A robot's wheel arch has a raised flare, and its lowest part on one side of the wheel is a separate piece fixed to the cast chassis, so that the cover above can be lifted off. From the axle, which is 80 mm above the floor, the chassis side spans from 60 to 28 mm below and leans inward by 2.5° as it rises; the arch cut in it has a radius of 88.2 mm. The tyre's radius is 80 mm. The flare above, which this piece continues, runs from 86 to 105 mm radius and stands 8 mm proud. Shoes and pallets knock against it. One shape serves the front of the left wheel's arch and the rear of the right wheel's, 600 a year in all. The rear one sits on the chassis's rear half, which is hinged 65 mm behind the axle and 32 mm below it and swings 3.6° either way, while the wheel stays with the front half.

This is a small curved piece, 32 mm high, that carries no load but gets knocked. I print it in PA12 powder: the nylon is tough, and printing needs no mould. The part is painted to match the flare above.

The section follows that flare. It is flat at 8 mm proud out to 90 mm radius, then curves down to a 1 mm edge at 105 mm, so a shoe slides off instead of catching. The inner edge stays at 86 mm, 6 mm clear of the tyre on a level floor. Behind the right wheel the hinge's full swing brings its lower corner about 1.5 mm nearer, which still leaves about 4.5 mm.

Behind the flare a lip 2 mm thick reaches 3 mm into the chassis arch. With a radius of 88 mm in an opening of 88.2 mm it sets the piece's distance from the wheel when pressed against the arch, and covers the raw edge of the casting. The piece can still slide round the arch, so tape holds it at its height while the adhesive sets. Top and bottom are cut level with the chassis side, so nothing hangs below it or hooks the cover.

The model, in FreeCAD:

```python
"""Arch foot A. The flare's foot stays on the chassis, so that a shell lifts off past the wheel.

The origin lies on the axle's line, in the plane of the chassis side's outer face. Z points out of the robot and Y up along
that side; BELLY, RIM_TOP and AXLE_Z are heights from the floor.
"""

import FreeCAD as App
import Part
from FreeCAD import Vector
from math import radians, sqrt, tan

BELLY = 20
SKIN = 3
SEAM = 6
MOULD_DRAFT = 0.7
ARCH_R, ARCH_FLAT_R, ARCH_FOOT_R, ARCH_LIP = 86, 90, 105, 2
ARCH_PROUD = 8
FIT = 0.2  # how far the flare's inner face slopes away from the tyre over the 8 mm that it stands proud
RIM_TOP = 52
WHEEL_D = 160
AXLE_Z = WHEEL_D / 2


def radius_arc(start, end, radius):
    """An arc in the XZ plane that bulges to the left on the way from start to end, seen with X right and Z up."""
    chord = end - start
    sagitta = radius - sqrt(radius**2 - (chord.Length / 2) ** 2)
    side = chord.cross(Vector(0, 1, 0)).normalize()
    return Part.Arc(start, (start + end) * 0.5 + side * sagitta, end).toShape()


hand = -1
low = BELLY
high = RIM_TOP

# The kept stretch of the arch: straight through the skin, drafted where it stands proud
y0, y1 = low - AXLE_Z, high - AXLE_Z
top = ARCH_PROUD + 1
inset = top * tan(radians(MOULD_DRAFT))
section = [(y0, -SKIN), (y1, -SKIN), (y1, 0), (y1 - inset, top), (y0 + inset, top), (y0, 0), (y0, -SKIN)]
kept = Part.Face(Part.makePolygon([Vector(hand * SEAM, y, z) for y, z in section]))
kept = kept.extrude(Vector(hand * (150 - SEAM), 0, 0))

# The flare's profile, turned around the axle
lip = ARCH_R + ARCH_LIP
points = [
    (ARCH_FLAT_R, ARCH_PROUD),
    (ARCH_R + FIT, ARCH_PROUD),
    (ARCH_R, 0),
    (ARCH_R, -SKIN),
    (lip, -SKIN),
    (lip, 0),
    (ARCH_FOOT_R, 0),
    (ARCH_FOOT_R, 1),
]
points = [Vector(r, 0, z) for r, z in points]
edges = [Part.LineSegment(a, b).toShape() for a, b in zip(points, points[1:])]
edges.append(radius_arc(points[-1], points[0], 19))
flare = Part.Face(Part.Wire(edges)).revolve(Vector(0, 0, 0), Vector(0, 0, 1), 360)

result = kept.common(flare)
Part.show(result)
```
